This link joins a welding robot's shoulder and elbow, whose parallel axes are 620 mm apart. Both gear units bolt to the same side: at the shoulder an output of 112 mm with ten M10 on an 88 mm circle, at the elbow 92 mm with twelve M8 on 72 mm. The screws come from the far side, through steel rings of 108 and 90 mm. Peak torques are 1,029 and 610 N m. From each housing a stop post enters the link by 34 mm, between radii of 66 and 85 mm at the shoulder, 55 and 66 mm at the elbow. It travels 245 and 228 degrees between two crushable stops that the link carries, 20 by 48 and 13 by 32 mm, both 32 mm high. In a crash these fold at up to 39 and 20.5 kN, 74 and 58.5 mm from the axes. A cable conduit of 34 mm must run from joint to joint, shielded from spatter. The shoulder motor lifts the link; 300 a year.

The link must be light, stiff and hollow. I sand-cast it in A356 and have it heat treated to T6. Cores make the conduit's way and the grease pockets behind both gear units, which milling from solid could not do cheaply at 300 a year.

The waist is a closed box about 132 mm wide and 85 mm deep, with walls mostly 6 to 8 mm thick. Counting only the two flanks, each 8 by 23 mm and 62 mm from the middle, the section modulus is about 21,400 mm³, so 1,029 N m gives 48 MPa. A crash into the shoulder's stop is harder: 39 kN at 74 mm is 2,886 N m, and 3,915 N m with the motor's peak on top. The whole box has a section modulus of about 61,000 mm³, so that gives 64 MPa, well below the 165 MPa or so at which sand-cast A356-T6 yields. The conduit enters and leaves by teardrop recesses on the far side, which also serve as the core's prints.

In each head 57 mm of metal lies between gear unit and ring. Grooves 36 mm deep clear the posts by 2 mm at the floor, and pockets at their ends hold the stops. Seats, grooves and bolt circles of both heads are cut in one set-up, so the two axes come out parallel.

The model, in build123d:

```python
"""Lower arm. J2 is the shoulder's joint, J3 the elbow's.

The origin lies on the shoulder's axis, 98 mm outside the face that looks toward the gear units; x runs along the axis, out of that face, and z toward the elbow.
J2_AT, and the J2 case and dog screws with it, are counted from the robot's base; the J3 case and dog screws from the elbow's axis.
"""

import math
from collections import namedtuple
from functools import cache
from build123d import *

X, Y, Z = Vector(1, 0, 0), Vector(0, 1, 0), Vector(0, 0, 1)
CUT = Mode.SUBTRACT
SHOULDER_OUT, SHOULDER_UP = 150, 455
ARM_LENGTH = 620
TRAVEL = {"J1": (-165, 165), "J2": (-90, 155), "J3": (-145, 83), "J4": (-180, 180), "J5": (-120, 120), "J6": (-360, 360)}
OVERRUN = 0.5  # degrees from the end of a range to the stop's buffer
SHEET = 3.04
PLATE = 4.76
STOCK = 3
DRAFT = 1.5
LEAD_IN = 0.5
Thread = namedtuple("Thread", "pitch drill clear head key")
THREAD = {3: Thread(0.5, 2.5, 3.4, 5.5, 2.5), 4: Thread(0.7, 3.3, 4.5, 7, 3), 5: Thread(0.8, 4.2, 5.5, 8.5, 4), 6: Thread(1, 5, 6.6, 10, 5),
          8: Thread(1.25, 6.8, 9, 13, 6), 10: Thread(1.5, 8.5, 11, 16, 8), 12: Thread(1.75, 10.2, 13.5, 18, 10)}
Notch = namedtuple("Notch", "wide deep long")
MAIN_NOTCH = Notch(10, 4, 6)
NOTCH_CORNER = 1.7
J2_MOUTH = 162
ARM_LEVELS = [(-108, 96.5, 55, 72.5, 16, 9), (-117, 97.5, 65, 73.5, 14, 6), (-127, 98, 66, 74, 14, 6), (-140, 97.5, 65, 73.5, 14, 6), (-146, 95.5, 59, 72, 15, 8),
              (-160, 87, 39, 65, 17, 13), (-168, 81, 31, 60, 17, 14), (-189, 76, 28.5, 56.5, 17, 14), (-193, 73, 24.5, 54, 17, 14)]
ARM_ROOM = [(-114, 48, 98, 545), (-122, 58, 98, 545), (-138, 57, 98, 545), (-156, 33, 70, 568), (-166, 24, 70, 568), (-187, 22, 70, 568)]  # x, half width, from, to
ARM_PARTING, ARM_FACE, ARM_SEAT, RECESS_FLOOR, RECESS_SEAT = -127, -98, -103, -167, -165
LOW_RECESS, HIGH_RECESS, RECESS_TIP = (66, 131), (48, 102), 21  # radius, and how far the tip's centre lies from the axis
CONDUIT_CLAMP_Z = 55
REST_X, REST_Z, REST_HALF = -153, (524, 570), 10  # a rib inside the upper recess, for the conduit's bracket
CLAMP_RING_SEAT = RECESS_SEAT + 5
CLAMP_RING_PLAY = 0.6
DOG_ANGLE = 22.5
DOG_GRIP = 10
GROOVE_FLOOR = -134
BUFFER_CORNER = 4
BUFFER_HEEL = 7
J3_MOUTH = 136


def frame(at, z, x=None):
    return Location(Plane(at, x_dir=x, z_dir=z))


def ring(centre, axis, pitch, count, start=0, first=None):
    """Points on a pitch circle; angles count from y about x, and from x about the other axes."""
    first = first or (Y if abs(axis.X) > 0.9 else X)
    return [Vector(centre) + first.rotate(Axis((0, 0, 0), axis), start + 360 * k / count) * (pitch / 2) for k in range(count)]


def outline(points, plane=Plane.XY):
    """A flat face through corners (u, v) or (u, v, radius)."""
    if sum(a[0] * b[1] - b[0] * a[1] for a, b in zip(points, points[1:] + points[:1])) < 0:
        points = points[::-1]
    corners, edges = [], []
    for before, here, after in zip(points[-1:] + points[:-1], points, points[1:] + points[:1]):
        p, radius = Vector(here[:2]), here[2] if len(here) > 2 else 0
        a, b = (Vector(before[:2]) - p).normalized(), (Vector(after[:2]) - p).normalized()
        half = math.radians(a.get_angle(b)) / 2
        corners.append((p + a * (radius / math.tan(half)), p + (a + b).normalized() * (radius / math.sin(half) - radius) if radius else None, p + b * (radius / math.tan(half))))
    for (start, middle, end), following in zip(corners, corners[1:] + corners[:1]):
        if middle is not None:
            edges.append(Edge.make_three_point_arc(start, middle, end))
        if (following[0] - end).length > 1e-6:
            edges.append(Edge.make_line(end, following[0]))
    return plane * Face(Wire(edges))


def oblong(u, v, radius=0):
    return [(u[0], v[0], radius), (u[1], v[0], radius), (u[1], v[1], radius), (u[0], v[1], radius)]


def both(half):
    return -half, half


def slab(points, axis, span, mode=Mode.ADD):
    """An outline in (y, z), (x, z) or (x, y), extruded along the third axis over span."""
    plane = Plane.YZ.offset(span[0]) if axis == X else Plane.XZ.offset(-span[0]) if axis == Y else Plane.XY.offset(span[0])
    return extrude(outline(points, plane), amount=span[1] - span[0], dir=axis, mode=mode)


def turned(profile, at=(0, 0, 0), axis=Z, mode=Mode.ADD):
    """A profile of (radius, height) corners, revolved."""
    across = X if abs(axis.X) < 0.9 else Z
    across = (across - axis * across.dot(axis)).normalized()
    return revolve(outline(profile, Plane(at, x_dir=across, z_dir=across.cross(axis))), Axis(at, axis), mode=mode)


def rod(d, span, at=(0, 0, 0), axis=Z, mode=Mode.ADD):
    return turned(oblong((0, d / 2), span), at, axis, mode)


def seat(d, depth, at, out, lead_in=LEAD_IN):
    """A bore with its lead-in, in the face at `at` that looks along `out`."""
    turned([(0, -depth), (d / 2, -depth), (d / 2, -lead_in), (d / 2 + lead_in, 0), (0, 0)], at, out, CUT)


class Mark:
    """One link's half of a zero mark: a notch at `at`, in the edge between the rim that looks along `out` and the face that looks along `up`."""

    def __init__(self, notch, at, out, up):
        self.notch, self.plane = notch, Plane(Vector(at) - up * notch.long, x_dir=out, z_dir=up)
        self.floor = outline(oblong((-notch.deep, 2 * notch.deep), both(notch.wide / 2), NOTCH_CORNER), self.plane)

    def cut(self):
        extrude(self.floor, amount=self.notch.long, dir=self.plane.z_dir, mode=CUT)


def holes(d, span, points, out):
    with Locations(*[frame(Vector(p) + out * span[0], out) for p in points]):
        Cylinder(d / 2, span[1] - span[0], align=(Align.CENTER, Align.CENTER, Align.MIN), mode=CUT)


def drafted(points, plane, height, edge=0, mirrored=True, draft=DRAFT):
    """A body that draws from the sand: the outline lies in the parting, and the far edge is rounded."""
    with BuildPart() as body:
        extrude(outline(points, plane) if isinstance(points, list) else plane * points, amount=height, taper=draft)
        if edge:
            fillet(body.faces().sort_by(Axis(plane.origin, plane.z_dir))[-1].edges(), edge)
        if mirrored:
            mirror(about=plane)
    return body.part


class Screws:
    """A set of equal screws. points: where the heads bear; out: the way that the heads look; grip: what they clamp;
    through: the thickness of the tapped piece, where the thread runs right through it; sunk: the depth of the heads' counterbores."""

    def __init__(self, name, m, length, points, out, grip, through=0, sunk=0, norm="ISO4762"):
        self.name, self.m, self.length, self.out, self.grip, self.through, self.sunk, self.norm = name, m, length, out, grip, through, sunk, norm
        self.points, self.thread, self.title = [Vector(p) for p in points], THREAD[m], name.split(",")[0] + "s" * (len(points) > 1)
        self.mouths = [p - out * grip for p in self.points]
        self.tap_depth = through or round(length - grip + 2 * self.thread.pitch, 1)
        self.drill_depth = through or round(self.tap_depth + 2 * self.thread.pitch + 0.5, 1)
        self.counterbore, self.countersink = self.thread.head + 1, round(2.24 * m + 0.1, 1)

    def clear(self):
        holes(self.thread.clear, (-self.grip, 0), self.points, self.out)
        if self.norm == "ISO10642":
            with Locations(*[frame(p + self.out * self.sunk, -self.out) for p in self.points]):
                Cone(self.countersink / 2 + self.sunk, 0, self.countersink / 2 + self.sunk, align=(Align.CENTER, Align.CENTER, Align.MIN), mode=CUT)
        elif self.sunk:
            holes(self.counterbore, (0, self.sunk), self.points, self.out)

    def tapped(self, above=0):
        holes(self.m, (-self.tap_depth, above), self.mouths, self.out)
        if not self.through:
            holes(self.thread.drill, (-self.drill_depth, 0), self.mouths, self.out)

    def threads(self):
        return [tapped_hole(self.m, p, p - self.out * self.tap_depth) for p in self.mouths]

    def copies(self, place):
        screw = make_screw(self.norm, self.m, self.length)
        return [place * frame(p, self.out) * screw for p in self.points]

    def names(self):
        return [f"{self.name}-{k + 1}" for k in range(len(self.points))]


def tapped_hole(m, start, end, pitch=None, male=False):
    return {"male": male, "d": m, "pitch": pitch or THREAD[m].pitch, "from": list(Vector(start)), "to": list(Vector(end))}


Reducer = namedtuple("Reducer", "name ratio output front flange spigot bore bearing case_ring output_ring thread_depth grams")
J2_REDUCER = Reducer("cycloidal reducer, two-stage, size 42, 121 to 1, 412 N m, main bearings for 1660 N m", 121, 112, (132, 9), (159, 23, 45), (130, 65), 38, (9, 12), (145, 16, 6), (88, 10, 10), 22, 6300)
J3_REDUCER = Reducer("cycloidal reducer, two-stage, size 25, 108 to 1, 245 N m, main bearings for 784 N m", 108, 92, (110, 9), (133, 21, 41), (108, 60), 36, (8, 11), (123, 16, 5), (72, 12, 8), 22, 3800)
PLUG_THREAD = (10, 1, 8)  # DIN 908 grease plug: diameter, pitch, length
J2_AT = Vector(0, -SHOULDER_OUT, SHOULDER_UP)
J3_AT = Vector(0, 0, ARM_LENGTH)


def case_screws(name, r, at, axis, length, start, first=None):
    """They pass through the reducer's flange from its output side."""
    pitch, count, m = r.case_ring
    return Screws(name, m, length, ring(at + axis * r.flange[1], axis, pitch, count, start, first), -axis, r.flange[2] - r.flange[1])


def dog_screws(name, case):
    """Two screws of a case's ring on each side of the stop dog's middle are longer, and hold the dog too. It gives the others, and these."""
    count = len(case.points)
    longer = [(round(DOG_ANGLE / 360 * count) + k) % count for k in (-2, -1, 1, 2)]
    points = [case.points[k] + case.out * DOG_GRIP for k in longer]
    return (Screws(case.name, case.m, case.length, [p for k, p in enumerate(case.points) if k not in longer], case.out, case.grip),
            Screws(name, case.m, case.length + DOG_GRIP, points, case.out, case.grip + DOG_GRIP))


def output_screws(name, r, at, axis, length, grip, start=0, sunk=0):
    pitch, count, m = r.output_ring
    return Screws(name, m, length, ring(at - axis * grip, axis, pitch, count, start), -axis, grip, sunk=sunk)


J2_CASE_RING = case_screws("J2 case screw", J2_REDUCER, J2_AT + X * ARM_SEAT, X, 35, 0)
J2_CASE_SCREWS, J2_DOG_SCREWS = dog_screws("J2 dog screw", J2_CASE_RING)
J2_OUTPUT_SCREWS = output_screws("J2 output screw", J2_REDUCER, X * ARM_SEAT, X, 80, ARM_SEAT - CLAMP_RING_SEAT + PLATE)
J3_OUTPUT_SCREWS = output_screws("J3 output screw", J3_REDUCER, J3_AT + X * ARM_SEAT, X, 80, ARM_SEAT - CLAMP_RING_SEAT + PLATE)
ARM_PLUGS = [X * CLAMP_RING_SEAT, J3_AT + X * CLAMP_RING_SEAT]
CONDUIT_SCREWS = Screws("Conduit clamp screw", 4, 10, [(RECESS_SEAT - 1.5, y, CONDUIT_CLAMP_Z) for y in both(25)], -X, 1.5)
BRACKET_SCREWS = Screws("Conduit bracket screw, thread lock", 4, 12, [(REST_X - SHEET, 0, z) for z in (534, 548)], -X, SHEET)
J3_CASE_RING = case_screws("J3 case screw", J3_REDUCER, X * ARM_SEAT, X, 30, 0)
J3_CASE_SCREWS, J3_DOG_SCREWS = dog_screws("J3 dog screw", J3_CASE_RING)
Buffer = namedtuple("Buffer", "long wide at pad")  # long: with its tube; at: its middle's distance from the joint's axis; pad: its thickness
Crush = namedtuple("Crush", "bore wall root heel")
Dog = namedtuple("Dog", "joint reducer screws mouth key post buffer tube")  # key: (width, reach); post: (outer radius, angle of its faces)
J2_DOG = Dog("J2", J2_REDUCER, J2_DOG_SCREWS, J2_MOUTH, (72, 86), (85, 30), Buffer(48, 20, 74, 4), Crush(14, 1.6, 1, 10))
J3_DOG = Dog("J3", J3_REDUCER, J3_DOG_SCREWS, J3_MOUTH, (60, 73), (66, 32), Buffer(32, 13, 58.5, 2), Crush(9.5, 1, 0.4, 8))


def post_offset(dog):
    """Of the post's faces from the axis: they lie square on the buffer at first touch."""
    return dog.buffer.long / 2


def across(x, at=(0, 0, 0)):
    return Plane((x, Vector(at).Y, Vector(at).Z), x_dir=Y, z_dir=X)


def arm_outline(x, low, waist, high, lean_low, lean_high):
    """Two round heads and the waist that flows between them."""
    def flank(radius, lean, z, way):
        lean = math.radians(lean)
        start = (radius * math.cos(lean), z + way * radius * math.sin(lean))
        corner = (waist, start[1] + way * (start[0] - waist) / math.tan(lean))
        return [start, corner, corner, (waist, corner[1] + way * 85)]

    below, above = flank(low, lean_low, 0, 1), flank(high, lean_high, ARM_LENGTH, -1)[::-1]
    left_below, left_above = [(-y, z) for y, z in below[::-1]], [(-y, z) for y, z in above[::-1]]
    return across(x) * Face(Wire([
        Edge.make_three_point_arc(left_below[-1], (0, -low), below[0]), Edge.make_bezier(*below), Edge.make_line(below[-1], above[0]), Edge.make_bezier(*above),
        Edge.make_three_point_arc(above[-1], (0, ARM_LENGTH + high), left_above[0]), Edge.make_bezier(*left_above), Edge.make_line(left_above[-1], left_below[0]), Edge.make_bezier(*left_below)]))


def teardrop(radius, reach, z, way):
    """A recess, in (y, z): round about the axis at z, drawn out to a tip along the arm."""
    lean = math.asin((radius - RECESS_TIP) / reach)
    head, tip = (radius * math.cos(lean), z + way * radius * math.sin(lean)), (RECESS_TIP * math.cos(lean), z + way * (reach + RECESS_TIP * math.sin(lean)))
    return Face(Wire([Edge.make_three_point_arc((-head[0], head[1]), (0, z - way * radius), head), Edge.make_line(head, tip),
                      Edge.make_three_point_arc(tip, (0, z + way * (reach + RECESS_TIP)), (-tip[0], tip[1])), Edge.make_line((-tip[0], tip[1]), (-head[0], head[1]))]))


Head = namedtuple("Head", "at radius reducer groove recess dog way ring")
ARM_HEADS = [Head(Vector(0, 0, 0), 96, J2_REDUCER, (61, 89), LOW_RECESS, J2_DOG, -1, 108), Head(J3_AT, 72, J3_REDUCER, (50, 67), HIGH_RECESS, J3_DOG, 1, 90)]
ARM_POCKET, ARM_POCKET_FLOOR = 50, -147
ARM_MARKS = [Mark(MAIN_NOTCH, head.at + (ARM_FACE, -head.radius, 0), -Y, X) for head in ARM_HEADS]


def buffer_angles(head):
    """Where the two buffers lie across the radius, from y about x: the post's faces meet them square OVERRUN past the range."""
    dog, block = head.dog, head.dog.buffer
    corner = Vector(block.at - block.wide / 2 + BUFFER_CORNER, block.long / 2 - BUFFER_CORNER)
    lead = math.degrees(math.atan2(corner.Y, corner.X) - math.asin((post_offset(dog) - BUFFER_CORNER) / corner.length))
    ends = sorted(head.way * end for end in TRAVEL[dog.joint])
    return [DOG_ANGLE + end + side * (OVERRUN + dog.post[1] + lead) for end, side in zip(ends, both(1))]


def dog_groove(head, x, stock=0):
    """The post's way, as a face at x; each round end closes in on a buffer's heel."""
    (inner, outer), block = head.groove, head.dog.buffer
    middle, half = (inner + outer) / 2, (outer - inner) / 2
    past = math.degrees(math.asin((block.long / 2 - BUFFER_HEEL - math.sqrt(half ** 2 - block.wide ** 2 / 4)) / middle))
    low, high = buffer_angles(head)
    with BuildSketch() as slot:
        SlotArc(Edge.make_circle(middle, start_angle=low - past, end_angle=high + past), 2 * (half - stock))
    return across(x, head.at) * slot.face()


def buffer_places(head):
    return [Pos(head.at) * Rot(angle, 0, 0) * Pos(GROOVE_FLOOR, head.dog.buffer.at, 0) for angle in buffer_angles(head)]


def heel_pockets(head):
    """Their floors."""
    block = head.dog.buffer
    return [place * outline(oblong(both(block.wide / 2), sorted((side * block.long / 2, side * (block.long / 2 - block.wide - 2))), BUFFER_CORNER), Plane.YZ) for place, side in zip(buffer_places(head), both(1))]


@cache
def arm_skin():
    """As cast: it draws along x."""
    face = ARM_FACE + STOCK
    with BuildPart() as skin:
        loft([arm_outline(*level) for level in ARM_LEVELS], ruled=True)
        for head in ARM_HEADS:
            turned([(0, ARM_PARTING + 8), (head.radius + 0.2, ARM_PARTING + 8), (head.radius - 0.4, face), (0, face)], head.at, X)
            deep = min(2 * (head.groove[1] - head.groove[0] - 2 * STOCK) - 6, face - ARM_PARTING - 1)
            extrude(dog_groove(head, face, STOCK), amount=deep, dir=-X, taper=2 * DRAFT, mode=CUT)
    return skin.part


def arm_pocket(at):
    """The core, with its print, of the grease pocket behind a reducer's output."""
    face = ARM_FACE + STOCK
    return turned([(0, ARM_POCKET_FLOOR), (ARM_POCKET / 2 - 2, ARM_POCKET_FLOOR, 6), (ARM_POCKET / 2, face), (ARM_POCKET / 2 - 2, face + 30), (0, face + 30)], at, X, Mode.PRIVATE)


@cache
def arm_core():
    """The conduit's way between the two recesses, which are its prints."""
    with BuildPart() as core:
        loft([outline(oblong(both(half), (start, end), 16), across(x)) for x, half, start, end in ARM_ROOM], ruled=True)
        for recess, z, way in ((LOW_RECESS, 0, 1), (HIGH_RECESS, ARM_LENGTH, -1)):
            extrude(across(RECESS_FLOOR) * teardrop(*recess, z, way), amount=ARM_LEVELS[-1][0] - RECESS_FLOOR, dir=X)
        add(drafted(oblong(both(REST_HALF + 2), (REST_Z[0], REST_Z[1] + 10), 6), Plane(X * ARM_ROOM[0][0], x_dir=-Y, z_dir=-X), ARM_ROOM[0][0] - REST_X + STOCK, 0, False), mode=CUT)
    return core.part


REST_SEAT = oblong(both(REST_HALF + 3), (REST_Z[0] - 3, REST_Z[1] - 8), 6.5)


def hexagon(across_flats, span, mode=Mode.ADD):
    return slab([(p.X, p.Y) for p in ring((0, 0, 0), Z, across_flats / math.cos(math.radians(30)), 6)], Z, span, mode)


HEXAGON_HEADS = {3: (5.5, 2)}


@cache
def make_screw(norm, m, length):
    t, tip = THREAD[m], [(0, -length), (0.4 * m, -length), (m / 2, 0.1 * m - length)]
    if norm == "ISO4017":
        flats, high = HEXAGON_HEADS[m]
        with BuildPart() as screw:
            turned([*tip, (m / 2, 0), (0, 0)])
            hexagon(flats, (0, high))
        return screw.part
    head, top, key = {"ISO4762": ([(m / 2, 0), (t.head / 2, 0), (t.head / 2, 0.9 * m), (t.head / 2 - 0.1 * m, m)], m, t.key),
                      "ISO10642": ([(m / 2, -0.62 * m), (1.12 * m, 0)], 0, 0.62 * m),
                      "ISO7380": ([(m / 2, 0), (0.95 * m, 0), (0.95 * m, 0.2 * m, 0.15 * m), (0.4 * m, 0.55 * m)], 0.55 * m, 0.62 * m),
                      "ISO4026": ([(m / 2, 0)], 0, m / 2)}[norm]
    with BuildPart() as screw:
        turned([*tip, *head, (0, top)])
        hexagon(key, (top - (0.55 if norm == "ISO4762" else 0.4) * m, top), CUT)
    return screw.part


with BuildPart() as arm:
    add(arm_skin())
    add(arm_core(), mode=CUT)
    for head, mark in zip(ARM_HEADS, ARM_MARKS):
        add(arm_pocket(head.at), mode=CUT)
        rod(2 * head.radius + 4, (ARM_FACE, ARM_FACE + 5), head.at, X, CUT)
        seat(head.reducer.output, ARM_FACE - ARM_SEAT, head.at + X * ARM_FACE, X)
        rod(2 * head.recess[0] - 3, (RECESS_FLOOR - 1, RECESS_SEAT), head.at, X, CUT)
        rod(head.ring + CLAMP_RING_PLAY, (RECESS_SEAT, CLAMP_RING_SEAT), head.at, X, CUT)
        extrude([dog_groove(head, GROOVE_FLOOR), *heel_pockets(head)], amount=ARM_FACE - GROOVE_FLOOR, dir=X, mode=CUT)
        mark.cut()
    slab(REST_SEAT, X, (REST_X - STOCK - 1, REST_X), CUT)
    holes(10, (RECESS_FLOOR - RECESS_SEAT - 1, 0), CONDUIT_SCREWS.mouths, X)
    holes(PLUG_THREAD[0], (0, ARM_POCKET_FLOOR - CLAMP_RING_SEAT + 1), ARM_PLUGS, X)
    J2_OUTPUT_SCREWS.clear()
    J3_OUTPUT_SCREWS.clear()
    CONDUIT_SCREWS.tapped()
    BRACKET_SCREWS.tapped()

result = arm.part
```
